Requirements for the piece that holds the fixed magnets of an airplane's hatch:

- Two magnets, 6 mm across and 3 mm high, 24 mm apart. The line through their centres is y 0, with y aft. Their upper faces must be flush with the piece's upper face, on which the hatch rests.
- The fixed body is soft foam. Its front face leans: it starts at y 7 at the piece's underside and at y 9 at its upper face, and the foam runs back to y 42. The magnets therefore stand free, ahead of it.
- The hatch's pocket above is 46 mm wide and starts at y -15.
- Opening the hatch pulls up with at most 20 N over both magnets, several times a day.

Background: rented airplanes, used outdoors; 5,000 a year.

The magnets hang ahead of soft foam, so the piece is a small cantilever that must spread its load inside the foam. Plywood 3 mm thick matches the magnets' height, which makes them flush without a blind pocket. Laser cutting then does the whole job.

The strip is 44 mm wide, which leaves 1 mm each side in the hatch's pocket. It runs from y -7 to y 23. In front, 4 mm of wood remains ahead of the 6.1 mm magnet holes; behind, at least 14 mm lies in the foam. The buried part has a slot of 30 x 10 mm.

The slot makes the weakest section, 14 mm of wood at y 13. Even if the foam ahead of it gave no support, 20 N x 13 mm / 21 mm³ = 12 MPa, which is little for plywood whose face grain runs fore and aft. With the face grain across, only the middle one of three plies carries, and birch then bears about 10 MPa, which is too little. The strips must therefore be cut with the sheet's face grain along y. The corners are rounded to 3 mm.

The model, in CadQuery:

```python
"""Latch strip."""

import cadquery as cq

GLUE = 0.1  # play of a glued seat
PLY = 3
LATCH_Y = (156, 186)
LATCH_W = 44
MAGNET_D = 6
MAGNET_X = 12
MAGNET_Y = 163

strip = (
    cq.Workplane("XY")
    .center(0, sum(LATCH_Y) / 2 - MAGNET_Y)
    .rect(LATCH_W, LATCH_Y[1] - LATCH_Y[0])
    .extrude(PLY)
    .edges("|Z")
    .fillet(3)
)

magnets = (
    cq.Workplane("XY")
    .pushPoints([(-MAGNET_X, 0), (MAGNET_X, 0)])
    .circle((MAGNET_D + GLUE) / 2)
    .extrude(PLY)
)

slot = (
    cq.Workplane("XY")
    .center(0, LATCH_Y[1] - MAGNET_Y - 10)
    .slot2D(30, 10)
    .extrude(PLY)
)

result = strip.cut(magnets).cut(slot)
```
